Between a slotted hand wheel and a small pinion, this gear carries the motion round a corner. Datum: the bracket face it turns beside, on its own axis.
- Axle: a fixed steel pin, 7.9 mm across, with an 11 mm head 10 mm from the datum. Some end play is needed.
- Pinion: 12 teeth, module 2, 25 degree pressure angle, centres 25 mm apart. Its teeth lie 6.4 to 9.9 mm from the datum.
- Slotted wheel: 1.9 mm steel, its back face 12.4 mm from this axis, its own axis 35.6 mm from the datum. It has 26 slots, from 25 to 33 mm radius, with webs 2.8 mm wide and rounded behind.
- The pinion's guard has a 1 mm floor on the datum face and a staked rim above it, 6 mm in radius about the pinion's axis.
- Tooth load: 11 N in play, 77 N if the mechanism is held.
- 120 turns a minute, quiet, lightly greased. One piece.

Acetal is quiet against steel and runs on a plain pin, so no bush is needed. The blank is turned and bored, then hobbed with 13 teeth of module 2: 13 plus 12 teeth give the 25 mm centres. The tips reach 15 mm from the axis, 2.6 past the wheel's back face, so they pass right through its 1.9 mm sheet.

The teeth are 3.5 mm wide and sit at the outer end, in line with the pinion's. There they work 25.7 to 29.2 mm from the wheel's axis, inside the slots. A 12 mm hub fills the rest of the 9.8 mm length, which leaves 0.2 mm of end play. The 8 mm bore runs with 0.1 mm on the pin.

With 11 N at the tip, 4.5 mm above a root 3 mm thick, the bending stress is 9 MPa. The held case, 77 N, gives about 66 MPa, which is the limit for acetal. I accept that: the gear may be damaged, but it comes off with its pin.

The model, in CadQuery:

```python
"""Idler. Its hub end lies on z = 0, which is 0.1 mm out from the bracket face with the end play shared equally."""

import math
import cadquery as cq

MAST_FLAT = 3.4
MODULE, PRESSURE_ANGLE, BACKLASH = 2, 25, 0.2
IDLER_TEETH = 13
BRACKET_T = 3.04
SHOULDER_L = 10
SHELF_X = MAST_FLAT + BRACKET_T
END_PLAY = 0.1
TEETH_W, GEAR_HUB_D, IDLER_BORE = 3.5, 12, 8
IDLER_X, IDLER_L = SHELF_X + END_PLAY, SHOULDER_L - 2 * END_PLAY
TEETH_X = IDLER_X + IDLER_L - TEETH_W


def polar(radius, angle):
    return radius * math.cos(angle), radius * math.sin(angle)


def gear_section(teeth, z):
    """Involute teeth, the first on +x."""
    pitch, alpha = MODULE * teeth / 2, math.radians(PRESSURE_ANGLE)
    base, root, tip = pitch * math.cos(alpha), pitch - 1.25 * MODULE, pitch + MODULE

    def half(radius):
        roll = math.acos(min(1, base / radius))
        return (math.pi * MODULE / 2 - BACKLASH) / (2 * pitch) + math.tan(alpha) - alpha - math.tan(roll) + roll

    radii = [base + (tip - base) * (k / 6) ** 1.5 for k in range(7)]
    section = cq.Workplane("XY", origin=(0, 0, z)).moveTo(*polar(root, -half(base)))
    for k in range(teeth):
        middle, step = 2 * math.pi * k / teeth, 2 * math.pi / teeth
        rising = [polar(r, middle - half(r)) for r in radii]
        falling = [polar(r, middle + half(r)) for r in reversed(radii)]
        section = (
            section.lineTo(*rising[0])
            .spline(rising[1:], includeCurrent=True)
            .threePointArc(polar(tip, middle), falling[0])
            .spline(falling[1:], includeCurrent=True)
            .lineTo(*polar(root, middle + half(base)))
            .threePointArc(polar(root, middle + step / 2), polar(root, middle + step - half(base)))
        )
    return section.close()


result = (
    cq.Workplane("XY")
    .circle(GEAR_HUB_D / 2)
    .extrude(IDLER_L)
    .union(gear_section(IDLER_TEETH, TEETH_X - IDLER_X).extrude(TEETH_W))
    .faces(">Z")
    .workplane(origin=(0, 0, 0))
    .hole(IDLER_BORE)
)
```
